**Background:** The upper arm of a cleanroom SCARA robot carries the elbow 615 mm from its column. It is also the duct for cables and air.

Heights are from its underside.

- Column: its end, 142 mm across, enters 2 mm. Twelve M5 threads on 131 mm.
- Elbow reducer, hung below: boss 80 × 6 mm, twelve M4 screws on 102 mm, reaching 10 mm into the link. A drum round it has four M4 threads on 124 mm.
- Elbow belt: inside, at 21 mm. Its motor stands 74.4 mm nearer the column, on a stool with four M5 screws on 40 × 74 mm, and rises to 112 mm, through an opening of 97 × 79 mm in the lid and into a cap on it.
- Lid: 3 mm thick, on 1 mm spacer rings, flush on top. It has 26 M3 screws, 66 mm from the middle line and 51 mm apart, and one more at each end.
- Elbow's home switch: M8 × 1, screwed through the floor 60 mm from the elbow's axis, at 245°. A vent of 6.5 mm leads into the drum, also 60 mm out, at 295°. Both angles run anticlockwise, seen from above, from the line that leads away from the column.
- On the floor: six cable tie mounts, each on an M3 thread, and an M4 earth screw.
- Loads: 260 N m of bending at the column, 62 N m of twist.
- ISO class 4, wiped with isopropanol.
- 40 a year.

Twist decides the form. An open trough is weak in it, so the link is a pocketed block that the lid closes into a box. The shear flow is 62,000 / (2 × 140 × 66) = 3.4 N/mm, which 6 mm walls carry with under 1 MPa. Over the lid's opening for the motor, 97 mm long, the box is open, and the side walls take the twist in bending: 62,000 / 140 = 443 N on each, so 443 × 97 / 2 = 21,500 N mm. On a wall 6 mm thick and 58 mm high that is 21,500 / (6 × 58² / 6) = 6 MPa, still little for the aluminium.

At 40 a year a casting pattern doesn't pay, so it is milled from 6061-T6. The pockets are 58 mm deep, and most corners have an 11 mm radius, which lets a 20 mm cutter in.

The floor is 12 mm thick at both ends; at the elbow the reducer's screws need that for their thread. Between the webs two troughs thin it to 6 mm and leave a spine. They save 2 × 295 × 44 × 6 mm³, about 0.4 kg.

Round the column the wall grows to 17 mm. It holds the wells of the column's screws and carries the lid's gasket round them. Two webs stand at lid screws, which thread into them, and have openings 60 mm wide for cables and air.

CAD program (CadQuery, mm):

```python
"""Inner link."""

from math import cos, pi, radians, sin, sqrt
import cadquery as cq

BOTH = (-1, 1)
PITCH = {3: 0.5, 4: 0.7, 5: 0.8}
CLEAR = {4: 4.5, 5: 5.5}
SINK = {4: 8, 5: 9.5}
INNER_LEN = 615
EDGE = 0.6
LEAD_IN = 0.5
EARTH_PAD_D, EARTH_PAD_SINK = 10, 0.5  # a spot face, masked in anodising, for the earth lug and its toothed washer
GEAR_BOSS_D, GEAR_CASE_CIRCLE, GEAR_SCREW = 80, 102, 4
GEAR_SCREWS = 12
ELBOW_STAGE = (5, 300, 24, 36)  # pitch, length, small, large


def pitch_r(pitch, teeth):
    return teeth * pitch / (2 * pi)


def span(pitch, length, small, large):
    """The centre distance at which a belt is taut."""
    free = length - pitch * (small + large) / 2
    return round((free + sqrt(free ** 2 - 8 * pitch_r(pitch, large - small) ** 2)) / 4, 2)


STOOL_HOLES = (40, 74)
COLUMN_CIRCLE = 131
COLUMN_SCREWS = 12
COLUMN_STEP_D, COLUMN_SEAT = 142, 2
INNER_H, LINK_R = 74, 73
LINK_WALL, END_FLOOR, MID_FLOOR, POCKET_R = 6, 12, 6, 11
LID_T = 3
LID_INSET = 2
GASKET_SET = 1
LID_SCREW_INSET, LOBE_R, LID_BAYS = 7, 5, 12
SHOULDER_WALL, SHOULDER_WALL_XS = 17, (22, 80)  # carries the gasket round the wells of the column's screws, then runs out
WEB_XS, WEB_T, WEB_NOTCH, TROUGH_Y, TROUGH_W = (INNER_LEN / 4, 3 * INNER_LEN / 4), 6, (60, 60), 38, 44
SHOULDER_WAY_D = 90  # for cables and air
ELBOW_MOTOR_X = INNER_LEN - span(*ELBOW_STAGE)
DRUM_CIRCLE = 124
DRUM_SINK = 4.5
PROX_D = 8
ELBOW_HOME = (60, 245)  # radius, bearing
VENT_D = 6.5
ELBOW_VENT = (60, 295)
MOUNT_EAR = 11
LINK_TIE_X, LINK_TIE_PITCH = 85, 115
INNER_EARTH_HOLE = (496, 0)

# x, y and bearing of each place
LID_RIM_R = LINK_R - LID_SCREW_INSET
INNER_LID_RIM = ([(k * INNER_LEN / LID_BAYS, s * LID_RIM_R, s * 90) for k in range(LID_BAYS + 1) for s in BOTH]
                 + [(-LID_RIM_R, 0, 180), (INNER_LEN + LID_RIM_R, 0, 0)])
LINK_TIES = [(LINK_TIE_X + k * LINK_TIE_PITCH, 0, 0) for k in range(4)]
ELBOW_TIES = [(582, 36, -42), (535, -48, 180)]


def ears(ties):
    """Where tie mounts are screwed down."""
    return [(x - MOUNT_EAR * sin(radians(a)), y + MOUNT_EAR * cos(radians(a))) for x, y, a in ties]


def level(z, x=0):
    return cq.Workplane("XY", origin=(x, 0, z))


def tap(places, m, depth):
    """Blind threaded holes, with the tapping drill run on below the thread."""
    return places.cboreHole(m - PITCH[m], m, depth, depth + 3 * PITCH[m])


def inner_room(webs):
    (knee, end), narrow, wide = SHOULDER_WALL_XS, LINK_R - SHOULDER_WALL, LINK_R - LINK_WALL
    outline = (
        cq.Workplane("XY")
        .moveTo(0, -narrow)
        .lineTo(knee, -narrow)
        .lineTo(end, -wide)
        .lineTo(INNER_LEN, -wide)
        .threePointArc((INNER_LEN + wide, 0), (INNER_LEN, wide))
        .lineTo(end, wide)
        .lineTo(knee, narrow)
        .lineTo(0, narrow)
        .threePointArc((-narrow, 0), (0, -narrow))
        .close()
        .val()
    )
    lobes = [cq.Location((x, y, 0), (0, 0, 1), a) for x, y, a in INNER_LID_RIM
             if x > end and all(abs(x - web) > WEB_T for web in webs)]
    corners = cq.selectors.BoxSelector((knee / 2, -LINK_R, -1), (INNER_LEN + LINK_R, LINK_R, 1))
    return (
        cq.Sketch()
        .face(outline)
        .push(lobes)
        .circle(LOBE_R, mode="s")
        .reset()
        .push([(x, 0) for x in webs])
        .rect(WEB_T, 2 * LINK_R, mode="s")
        .reset()
        .vertices(corners)
        .fillet(POCKET_R)
        .reset()
    )


ledge = INNER_H - LID_T - GASKET_SET
lid_r = LINK_R - LID_INSET
floor = level(END_FLOOR)
elbow = level(END_FLOOR, INNER_LEN)

link = (
    level(0, INNER_LEN / 2)
    .slot2D(INNER_LEN + 2 * LINK_R, 2 * LINK_R)
    .extrude(INNER_H)
    .faces("<Z or >Z")
    .edges()
    .chamfer(EDGE)
)
link = link.cut(level(ledge, INNER_LEN / 2).slot2D(INNER_LEN + 2 * lid_r, 2 * lid_r).extrude(INNER_H - ledge))
link = link.cut(level(END_FLOOR).placeSketch(inner_room(WEB_XS)).extrude(ledge - END_FLOOR))

trough = (
    level(MID_FLOOR, sum(WEB_XS) / 2)
    .box(WEB_XS[1] - WEB_XS[0] - 2 * WEB_T, TROUGH_W, END_FLOOR - MID_FLOOR, centered=(True, True, False))
    .edges("|Z")
    .fillet(POCKET_R)
)
for s in BOTH:  # a spine stays between them
    link = link.cut(trough.translate((0, s * TROUGH_Y, 0)))
for x in WEB_XS:
    link = link.cut(level(INNER_H - WEB_NOTCH[1], x).box(2 * WEB_T, WEB_NOTCH[0], WEB_NOTCH[1], centered=(True, True, False)))

# shoulder
link = link.cut(level(0).circle(COLUMN_STEP_D / 2).extrude(COLUMN_SEAT))  # left bare, like the column's end, which it earths
link = link.copyWorkplane(floor).pushPoints([(0, 0)]).hole(SHOULDER_WAY_D)
link = (
    link.copyWorkplane(level(ledge))
    .polarArray(COLUMN_CIRCLE / 2, 180 / COLUMN_SCREWS, 360, COLUMN_SCREWS)
    .cboreHole(CLEAR[5], SINK[5], ledge - END_FLOOR)
)

# elbow
link = (
    link.copyWorkplane(elbow)
    .pushPoints([(0, 0)])
    .hole(GEAR_BOSS_D)
    .edges(cq.selectors.NearestToPointSelector((INNER_LEN, 0, 0)))
    .chamfer(LEAD_IN)
)
link = link.copyWorkplane(elbow).polarArray(GEAR_CASE_CIRCLE / 2, 180 / GEAR_SCREWS, 360, GEAR_SCREWS).hole(GEAR_SCREW)
link = link.copyWorkplane(elbow).polarArray(DRUM_CIRCLE / 2, 45, 360, 4).cboreHole(CLEAR[4], SINK[4], DRUM_SINK)
link = tap(link.copyWorkplane(level(END_FLOOR, ELBOW_MOTOR_X)).rarray(*STOOL_HOLES, 2, 2), 5, 8)

# lid, ties, switch, vent and earth
link = tap(link.copyWorkplane(level(ledge)).pushPoints([(x, y) for x, y, a in INNER_LID_RIM]), 3, 8)
link = tap(link.copyWorkplane(floor).pushPoints(ears(LINK_TIES + ELBOW_TIES)), 3, 7)
link = link.copyWorkplane(elbow).polarArray(*ELBOW_HOME, 360, 1).hole(PROX_D)
link = link.copyWorkplane(elbow).polarArray(*ELBOW_VENT, 360, 1).hole(VENT_D)
link = link.copyWorkplane(floor).pushPoints([INNER_EARTH_HOLE]).hole(EARTH_PAD_D, EARTH_PAD_SINK)
link = tap(link.copyWorkplane(floor).pushPoints([INNER_EARTH_HOLE]), 4, 7)

result = link
```
